**Job:** close the right end of a drone's centre wing panel, where the outer panel plugs on. The rib takes the twist between the panels and holds the electrical socket.

**Datum:** the joint face. x is aft of the leading edge, z above the chord line, depth inboard from the face; all in mm.

**Neighbours**
- Skins bond to its top and bottom edges; the leading edge ends at x = 6.
- A carbon sleeve, 16 outside, at (75, 9.8), carries the bending.
- The outer panel's 6 mm steadying pin enters 14 deep at (143, 10). Its 3.2 cross hole lies 9 deep.
- An M3 x 14 button-head screw, put in from below, goes through that cross hole.
- A 22 x 8 socket, 12 long, sits at (108, 10).
- Webs end 3 inboard of the face at x = 39, 75 and 159.

**Load:** 1.5 N m of twist about the sleeve.

**Environment:** sun, to 50 °C. The joint is opened every flying day.

**Quantity:** 50 a year.

The pin is 68 mm behind the sleeve, so the twist becomes 1,500 / 68 = 22 N on the pin. That is small, but any play there shows as a change of wing angle. I therefore give the pin a boss 16 mm deep and ream its hole to 6.03 mm after printing. A countersink leads the pin in.

The rest is a 3 mm plate, thickened to 6.5 mm round the socket. A window ahead of the sleeve saves weight.

The lock screw needs support on both sides of the pin, so its 3.2 mm hole runs on above it. A threaded insert below the pin takes the thread, and the screw's head seats on the insert. Tightening then clamps the head against the insert and doesn't pull it out of the plastic.

Different depths on one plate suit printing, in solid ASA with the joint face on the bed. That gives a flat mating face with every boss rising from it.

The part in OpenSCAD (millimetres):

```openscad
// Right joint rib.

$fn = 96;
eps = 0.01;

BOND = 0.1; // glue line
CHORD = 226;
SKIN = 0.4;
CELL_BEND = 240; // the tightest curve that the solar cells on the wing's upper skin are laid on
// corners of the wing's section: x, z, radius
UPPER = [[0, 0], [0, 2.2, 3], [6.5, 9.4, 18], [54, 24.5, CELL_BEND], [115, 22, CELL_BEND], [146, 16.75, 330], [CHORD, 0.85]];
LOWER = [[CHORD, 0], [165, 1.2, 500], [24, -5.5, 120], [0, -3.3, 3], [0, 0]];
ARC_STEPS = 32;
INSET = SKIN + BOND;
END_RIB = 3;
RIB_END = 215;
RIB_RIM = 3.5;
SPAR_X = 75;
SPAR_Z = 9.8;
NOSE_BACK = 6;
SLEEVE_D = 16;
PIN_X = 143;
PIN_Z = 10;
PIN_D = 6;
PIN_BOSS = 16;
REAMED = 0.03; // play of the steadying pin in its hole
LOCK_Y = 9;
LOCK_Z = 1.2;
LOCK_HOLE = 3.2;
LOCK_RECESS = 6.4;
PLUG_X = 108;
PLUG_W = 22;
PLUG_H = 8;
PLUG_BOSS = 6.5;

function flat(p) = [p[0], p[1]];
function unit(v) = v / norm(v);

// The arc that rounds corner b between a and c.
function corner_arc(a, b, c, radius) =
    let (
        u = unit(b - a),
        v = unit(c - b),
        turn = atan2(cross(u, v), u * v),
        heading = atan2(u[1], u[0]),
        reach = radius * tan(abs(turn) / 2),
        bend = sign(turn) * radius,
        centre = b - u * reach + bend * [-u[1], u[0]]
    )
    [for (i = [0 : ARC_STEPS])
        let (now = heading + turn * i / ARC_STEPS)
        centre + bend * [sin(now), -cos(now)]];

// The rounded corners between the ends of an outline.
function trace(corners) =
    [for (i = [1 : len(corners) - 2])
        each corner_arc(flat(corners[i - 1]), flat(corners[i]), flat(corners[i + 1]), corners[i][2])];

// The wing's section, inset from its surface.
module airfoil(inset = 0) {
    offset(delta = -inset)
        polygon(concat(
            trace(UPPER),
            [flat(UPPER[len(UPPER) - 1]), flat(LOWER[0])],
            trace(LOWER)
        ));
}

module rib_window(front, rear, corner = 2.5) {
    offset(r = corner)
        intersection() {
            airfoil(INSET + RIB_RIM + corner);
            translate([front + corner, -CHORD / 2])
                square([rear - front - 2 * corner, CHORD]);
        }
}

// A profile in x and z, run from y = 0 toward -Y and past both ends.
module side_through(depth) {
    rotate([90, 0, 0])
        translate([0, 0, -eps])
            linear_extrude(depth + 2 * eps)
                children();
}

// The space between two chord stations.
module slab(front, rear, depth) {
    translate([front, -depth, -CHORD / 2])
        cube([rear - front, depth, CHORD]);
}

module pin_hole() {
    sink = PIN_D / 2 + 0.7;
    translate([PIN_X, 0, PIN_Z])
        rotate([90, 0, 0])
            translate([0, 0, -eps]) {
                cylinder(d = PIN_D + REAMED, h = PIN_BOSS + 2 * eps);
                cylinder(r1 = sink + eps, r2 = 0, h = sink + eps);
            }
}

module lock_hole() {
    translate([PIN_X, -LOCK_Y, LOCK_Z]) {
        translate([0, 0, -PIN_Z])
            cylinder(d = LOCK_RECESS, h = PIN_Z);
        translate([0, 0, -eps]) {
            cylinder(r = 2, h = 4 + eps); // M3 insert
            cylinder(d = LOCK_HOLE, h = 2 * PIN_Z + eps); // holds the screw on both sides of the pin
        }
    }
}

difference() {
    intersection() {
        side_through(PIN_BOSS)
            airfoil(INSET);
        union() {
            slab(NOSE_BACK + BOND, RIB_END, END_RIB);
            slab(PIN_X - 5.5, PIN_X + 5.5, PIN_BOSS);
            slab(PLUG_X - PLUG_W / 2 - 4, PIN_X, PLUG_BOSS);
        }
    }
    side_through(END_RIB)
        rib_window(17, SPAR_X - 13);
    side_through(PLUG_BOSS) {
        translate([SPAR_X, SPAR_Z])
            circle(r = SLEEVE_D / 2 + BOND);
        translate([PLUG_X, PIN_Z])
            square([PLUG_W + 2 * BOND, PLUG_H + 2 * BOND], center = true);
    }
    pin_hole();
    lock_hole();
}
```
